The hollow shaft that carries a robot's forearm and turns slowly with it, at up to 335°/s. Datum: the reducer's output face, z forward along the axis, in mm.
- At z = 0: output hub Ø76 with twelve M4 threads on Ø57. It stands 4 mm out of the reducer's fixed housing, which is Ø90 there. Peak torque 137 N m.
- z = 74 to 87: ball bearing 105 × 130 × 13, which must be held both ways on the shaft.
- z = 99 to 111: lip seal for a Ø100 shaft.
- z = 159 to 189: the forearm's Ø99 bore. Its face meets the shaft's end at 189, with eight M6 screws and a Ø5 dowel at 43 mm radius. Seen from the front, anticlockwise from the dowel, the screws lie at 54, 78, 102, 126, 234, 258, 282 and 306°.
- Four cables pass along the axis. They come through a plastic sleeve whose Ø43.4 collar, 4 thick, has to be trapped at the reducer.
- At z = 142 a Ø6 gauge pin finds the zero. It comes in radially, at 177° from the dowel, counted the same way.
- Static bending at the bearing is 130 N m; allow double.
- 400 a year.

All seats share one axis, so I turn the neck from 6061 bar, which keeps the arm's end light. The diameters step down from the reducer: a 111 mm collar, the 105 mm bearing seat, the 100 mm seal track and the 99 mm end. Bearing and seal can thus be slid on from the front. The collar stops the bearing on one side and a circlip on the other.

Bare 6061 has about 110 HV and a lip seal needs some 300 HV under it, so the lip would wear a groove and leak. I therefore have the seal track hard-anodised, which gives some 400 HV, 0.05 mm thick and polished to Ra 0.4 µm at a finished Ø100. Half of the coat grows outward, so the track is turned to Ø99.95 first. The seats of the bearing, the reducer's hub and the forearm, the M6 threads and both pin holes are masked.

The bore is 74 mm. At the circlip groove, Ø101 outside, 260 N m gives about 4 MPa, so strength isn't the issue. The bore's limit is the M6 threads in the end face, which keep 3 mm of wall inside.

An 11 mm web at the reducer end takes the twelve M4 screws. Its rear has a recess of Ø44 × 4 mm that traps the sleeve's collar, and the cables go through its 38 mm hole. A reamed hole, 8 mm deep, takes the gauge pin.

The model, in build123d:

```python
"""Neck."""

import math
from typing import NamedTuple
from build123d import *

DOWN = (Align.CENTER, Align.CENTER, Align.MAX)
OVER = Rot(180, 0, 0)


def sin(angle):
    return math.sin(math.radians(angle))


def cos(angle):
    return math.cos(math.radians(angle))


def polar(r, angle):
    return r * cos(angle), r * sin(angle)


def ring(d, count, start=0):
    return [polar(d / 2, start + 360 * k / count) for k in range(count)]


def ahead(x, y=0, z=0):
    """A frame that looks forward; its x and y are the link's y and z."""
    return Plane((x, y, z), x_dir=(0, 1, 0), z_dir=(1, 0, 0)).location


def spots(frame, points, turn=Rot()):
    return [frame * Pos(*point) * turn for point in points]


PITCH = {3: 0.5, 4: 0.7, 5: 0.8, 6: 1, 8: 1.25, 10: 1.5, 12: 1.75}
CLEAR = {3: 3.4, 4: 4.5, 5: 5.5, 6: 6.6, 8: 9, 10: 11, 12: 13.5}
SINK = {3: 6, 4: 8, 5: 9.5, 6: 11, 8: 14, 10: 17, 12: 20}


class Screws(NamedTuple):
    """A set of screws. Each place lies on the tapped face and looks out of it; grip is what they clamp."""

    d: int
    length: float
    grip: float
    places: list
    through: float = 0  # the wall's thickness, where the thread runs right through it
    standard: str = "ISO4762"
    washer: tuple = (0, 0, 0)  # bore, outside and thickness; it counts in the grip

    @property
    def seat(self):
        return self.grip - self.washer[2]

    @property
    def sink(self):
        return max(SINK[self.d], self.washer[1] + 0.5)

    @property
    def thread(self):
        return self.through or math.ceil(self.length - self.grip + 1.5 * PITCH[self.d])

    @property
    def drilled(self):
        return self.through or self.thread + math.ceil(2.5 * PITCH[self.d])

    def within(self, frame):
        return self._replace(places=[frame.inverse() * place for place in self.places])


class Dowels(NamedTuple):
    """Pins ISO 2338 that clock a joint. Each place lies on the joint's face and looks out of the piece that holds half of the pin."""

    d: int
    length: float
    places: list

    @property
    def depth(self):
        return self.length / 2 + 0.5

    @property
    def opposite(self):
        return self._replace(places=[place * OVER for place in self.places])

    def within(self, frame):
        return self._replace(places=[frame.inverse() * place for place in self.places])


J4_Z, WRIST_X = 200, 900  # J3 up to the J4 line, and along it to the wrist centre
LEAD_IN, FIT = 0.5, 0.04  # chamfer of bores and spigots; play of a pilot on the diameter
WIDE_FIT = 0.12  # play of the neck's end in the forearm's bore, on the diameter
BEARING_PRESS = 0.02
WASHER = {5: (5.3, 9, 1), 6: (6.4, 11, 1.6), 8: (8.4, 15, 1.6)}  # ISO 7092
MASTER_D = 6


class StrainWave(NamedTuple):
    """A hollow unit; heights count from the seat under its flange."""

    flange: float
    flange_t: float
    pcd: float
    body: float
    depth: float
    out_z: float
    out_d: float
    out_pcd: float
    in_z: float
    in_d: float
    in_pcd: float
    shaft: float
    bore: float


WAVE_25 = StrainWave(115, 9, 102, 90, 27.5, 21, 76, 57, -33.5, 42, 35.5, 35, 29)
BEARING_6821 = (105, 130, 13)
J4_SEAL = (100, 120, 12)


class Circlip(NamedTuple):
    """A shaft circlip DIN 471, and its groove's diameter and width."""

    t: float
    back: float
    gap: float
    lug: tuple  # its height, its width and the hole for the pliers
    groove: tuple
    edge: float  # what is left of the shaft beyond the groove


NECK_CLIP = Circlip(4, 9.3, 10, (9.9, 10, 3.5), (101, 4.15), 6)
NOSE_X = 385
CAP_L = 27
CAP_SPIGOT = 10
J4_SEAT_X = 280
J4_UNIT = ahead(J4_SEAT_X, 0, J4_Z)
NECK = J4_UNIT * Pos(0, 0, WAVE_25.out_z)
NECK_D, NECK_END_X, NECK_BORE, NECK_WEB, NECK_HOLE, OUT_PILOT = J4_SEAL[0] - 1, 490, 74, 11, 38, 2.5
NECK_L, NECK_IN_WRIST = NECK_END_X - NECK.position.X, Pos(-WRIST_X, 0, -J4_Z) * NECK
J4_OUTPUT_SCREWS = Screws(4, 16, NECK_WEB, spots(NECK, ring(WAVE_25.out_pcd, 12)))
SLEEVE_COLLAR = (44, 4)
CAP = ahead(NOSE_X, 0, J4_Z)
TAB_W = 13
TAB_L = 40
TAB_R = 69
TAB_SUNK = 2
TAB = CAP * Rot(0, 0, -3) * Pos(-TAB_R, 0, CAP_L - TAB_SUNK)
TAB_MASTER = Location((-TAB_W / 2, 0, TAB_L - 7), (0, -90, 0))
NECK_MASTER, NECK_MASTER_DEPTH = NECK.inverse() * TAB * TAB_MASTER * Pos(0, 0, NECK_D / 2 - TAB_R - TAB_W / 2), 8
FORE_REAR = 14
FORE_SEAT_X = NECK_END_X - WRIST_X
NECK_SCREW_R = 43
NECK_SCREWS = Screws(6, 30, FORE_REAR + WASHER[6][2], spots(ahead(FORE_SEAT_X), [polar(NECK_SCREW_R, a + s) for a in (90, 270) for s in (-36, -12, 12, 36)]), washer=WASHER[6])
NECK_DOWEL = Dowels(5, 12, [ahead(FORE_SEAT_X, NECK_SCREW_R)])


def bore(places, d, depth, lead=0):
    """A round hole from each place down; lead chamfers its mouth."""
    with Locations(*places):
        Cylinder(d / 2, depth, align=DOWN, mode=Mode.SUBTRACT)
        if lead:
            Cone(d / 2, d / 2 + lead, lead, align=DOWN, mode=Mode.SUBTRACT)


def lifted(places, height):
    return [place * Pos(0, 0, height) for place in places]


def tap(screws, proud=0):
    """The tapped holes of a set of screws; proud is what stands above their places."""
    run_out = 1 if screws.through else 0
    bore(lifted(screws.places, proud), screws.d, screws.thread + proud + run_out)
    if not screws.through:
        bore(screws.places, screws.d - PITCH[screws.d], screws.drilled)


def drill(screws, sunk=0):
    """The clearance holes of a set of screws, with counterbores that reach so far above the heads' seats."""
    bore(lifted(screws.places, screws.seat + 0.5), CLEAR[screws.d], screws.seat + 1)
    if sunk:
        bore(lifted(screws.places, screws.seat + sunk), screws.sink, sunk)


def chamfered(profile):
    """A turned piece's half section as points; a corner (r, z, c) is broken by c."""
    points = []
    for before, corner, after in zip(profile[-1:] + profile[:-1], profile, profile[1:] + profile[:1]):
        here = Vector(*corner[:2])
        broken = [here + (Vector(*other[:2]) - here).normalized() * corner[2] for other in (before, after)] if len(corner) > 2 else [here]
        points += [(point.X, point.Y) for point in broken]
    return points


def half_section(profile):
    return Face(Wire.make_polygon([(r, 0, z) for r, z in chamfered(profile)]))


def groove(z, d, width, outside):
    """A groove round the z axis, from z up."""
    revolve(half_section([(d / 2, z), (outside / 2 + 1, z), (outside / 2 + 1, z + width), (d / 2, z + width)]), mode=Mode.SUBTRACT)


NECK_COLLAR_Z = NOSE_X - CAP_SPIGOT - NECK.position.X
NECK_TRACK_Z = NOSE_X + CAP_L - NECK.position.X
NECK_COLLAR_D, NECK_SEAT_D, CIRCLIP_Z = BEARING_6821[0] + 6, BEARING_6821[0] + BEARING_PRESS, NECK_COLLAR_Z + BEARING_6821[2]
NECK_STEP_Z = CIRCLIP_Z + NECK_CLIP.groove[1] + NECK_CLIP.edge
# the seal's track is hard-anodised and polished, and drawn at its finished size
NECK_PROFILE = [(NECK_HOLE / 2, SLEEVE_COLLAR[1], LEAD_IN), (SLEEVE_COLLAR[0] / 2, SLEEVE_COLLAR[1]), (SLEEVE_COLLAR[0] / 2, 0, LEAD_IN),
                ((WAVE_25.out_d + FIT) / 2, 0), ((WAVE_25.out_d + FIT) / 2, -OUT_PILOT, LEAD_IN), (NECK_COLLAR_D / 2, -OUT_PILOT, 1), (NECK_COLLAR_D / 2, NECK_COLLAR_Z, 0.5),
                (NECK_SEAT_D / 2, NECK_COLLAR_Z), (NECK_SEAT_D / 2, NECK_STEP_Z, 1), (J4_SEAL[0] / 2, NECK_STEP_Z), (J4_SEAL[0] / 2, NECK_TRACK_Z),
                ((NECK_D - WIDE_FIT) / 2, NECK_TRACK_Z + 2), ((NECK_D - WIDE_FIT) / 2, NECK_L, 1), (NECK_BORE / 2, NECK_L, 1), (NECK_BORE / 2, NECK_WEB), (NECK_HOLE / 2, NECK_WEB, LEAD_IN)]

with BuildPart() as neck:
    revolve(half_section(NECK_PROFILE))
    groove(CIRCLIP_Z, *NECK_CLIP.groove, NECK_SEAT_D)
    drill(J4_OUTPUT_SCREWS.within(NECK))
    tap(NECK_SCREWS.within(NECK_IN_WRIST))
    bore(NECK_DOWEL.within(NECK_IN_WRIST).places, NECK_DOWEL.d, NECK_DOWEL.depth)
    bore([NECK_MASTER], MASTER_D, NECK_MASTER_DEPTH)

result = neck.part
```
